A shock's reservoir valve needs a one-way closure: shut while the shock compresses, open with little resistance as oil returns.

It works on the flat face of a valve disc, about a central stem of 7.95 mm diameter. Three return ports, 3 mm in diameter and centred 6.75 mm from the axis, must be covered. Between them are three inlets that reach out to 10.25 mm from the axis. These must stay partly open at all times.

The chamber round it is 20.5 mm in diameter. A nut stands 1.1 mm above the disc. In that gap there must also be 0.8 mm for a curved spring washer, 8.4 x 16 mm, which presses with about 2 N.

Design for 5 MPa holding it shut, in oil at up to 100 °C. Yearly need: 20,000.

A flat ring does the whole job: pressure and the light spring shut it, and returning oil lifts it. I blank it from 0.3 mm spring steel strip and tumble the edges. That uses exactly the height left beside the spring washer.

The outside diameter is caught between two needs. The return ports end 8.25 mm from the axis and the inlets end at 10.25 mm. At 18 mm across, the ring overlaps the ports by 0.75 mm and leaves 1.25 mm of each inlet open beyond its edge. It also stands 1.25 mm clear of the chamber wall, so oil can pass round it.

The hole is 8.1 mm, giving 0.15 mm of play on the stem so that the ring slides freely.

Over a 3 mm port, 5 MPa bends it with about 1.24 x 5 x (1.5 / 0.3)² = 155 MPa, which is low for this steel.

CAD program (CadQuery, mm):

```python
"""Check plate."""

import cadquery as cq

PUNCH_PLAY = 0.1
REFILL_PORT, RELIEF_PORT = (3, 6.75, 3, 12), (4, 7.25, 4, 8.25)
VALVE = dict(d=22.9, length=5, hole=8, depth=1.5, ports=(REFILL_PORT, RELIEF_PORT))
CHECK_D = 18
CHECK_T = 0.3


def washer(inside, outside, length):
    return cq.Workplane("XY").circle(outside / 2).circle(inside / 2).extrude(length)


d = CHECK_D
hole = VALVE["hole"]
thickness = CHECK_T

result = washer(hole + PUNCH_PLAY, d, thickness)
```
